Please draw the door of a small storage box in a cart's front. It closes an opening 142 mm wide and 288.5 mm high in a white ABS panel, 3 mm thick, and should lie flush with it. Sizes below start at the opening's lower left corner.

It folds down by 90° on a friction hinge of 0.8 N m, and must stay at any angle. The hinge's barrel is 5 mm thick, with its axis at y = 3 and 1.5 mm behind the panel's face. Its flap is bonded to the door's back from x = 3 to 139 and y = 7 to 20.5. Behind the door's top sits a finger pocket of 16 g, bonded to the door and open to the front from x = 32 to 110 and y = 268.5 to 282.5. Nothing may stick out that could catch a sleeve. It is wiped with disinfectant daily. We build 200 carts a year.

A flush door wants the panel's own sheet: 3 mm white ABS, so colour and thickness match. It is flat, so cutting on a CNC router is all it needs. A laser would melt and brown the edges, and ABS gives off toxic fumes under it.

The leaf is 140.4 x 281.2 mm, with a gap of 0.8 mm at the sides and top. Its lower edge is at y = 6.5, 1 mm above the hinge's barrel. It weighs about 0.12 kg, centred 140 mm from the axis, and the pocket adds 0.016 kg at 270 mm, so fully open they pull with 0.21 N m. The hinge holds 0.8, and the door stays where it is left.

In place of a knob, a notch in the top edge opens the finger pocket. It is 17 mm deep and narrows from 76 to 56 mm, so its sides stay within the pocket's mouth, and its lower corners are rounded to 5 mm. The leaf has no holes: even one of 3 mm would let disinfectant through into the box.

CAD program (build123d, mm):

```python
"""Door. The opening's lower left corner is at (-90, 14.5), and the door's back is on z = 0."""

from functools import cache
from math import acos, sin, tan
from build123d import *

COVER_WALL = 3
DOOR = (-90, 52, 14.5, 303)
X, Y, Z = Vector(1, 0, 0), Vector(0, 1, 0), Vector(0, 0, 1)


def corner_edges(corners, closed=True):
    """Lines through corners (u, v) or (u, v, radius), with those corners rounded."""
    points, runs = [Vector(*c[:2]) for c in corners], []
    for k, (corner, p) in enumerate(zip(corners, points)):
        radius = corner[2] if len(corner) > 2 else 0
        if radius:
            a, b = (points[k - 1] - p).normalized(), (points[(k + 1) % len(points)] - p).normalized()
            half = acos(a.dot(b)) / 2
            runs.append((p + a * (radius / tan(half)), p + (a + b).normalized() * (radius / sin(half) - radius), p + b * (radius / tan(half))))
        else:
            runs.append((p,))
    edges = []
    for k, run in enumerate(runs):
        edges += [Edge.make_three_point_arc(*run)] if len(run) > 1 else []
        ahead = runs[(k + 1) % len(runs)][0]
        if (closed or k + 1 < len(runs)) and (ahead - run[-1]).length > 1e-5:
            edges.append(Edge.make_line(run[-1], ahead))
    return edges


def outline(*corners):
    turn = sum(a[0] * b[1] - b[0] * a[1] for a, b in zip(corners, corners[1:] + corners[:1]))
    return Face(Wire(corner_edges(corners if turn > 0 else corners[::-1])))


def across(axis, at):
    return {"x": Plane.YZ.offset(at), "y": Plane.XZ.offset(-at), "z": Plane.XY.offset(at)}[axis]


def pad(sketch, axis, start, end, mode=Mode.ADD, taper=0):
    way = {"x": X, "y": Y, "z": Z}[axis] * (1 if end > start else -1)
    face = across(axis, start) * sketch
    extrude(face if face.normal_at().dot(way) > 0 else -face, amount=abs(end - start), dir=way, taper=taper, mode=mode)


def plate(sketch, thickness):
    with BuildPart() as sheet:
        pad(sketch, "z", 0, thickness)
    return sheet.part


@cache
def make_door():
    left, right, top = DOOR[0] + 0.8, DOOR[1] - 0.8, DOOR[3] - 0.8
    leaf = outline((left, 21), (right, 21), (right, top), (19, top), (9, top - 17, 5), (-47, top - 17, 5), (-57, top), (left, top))
    return plate(leaf, COVER_WALL)


result = make_door()
```
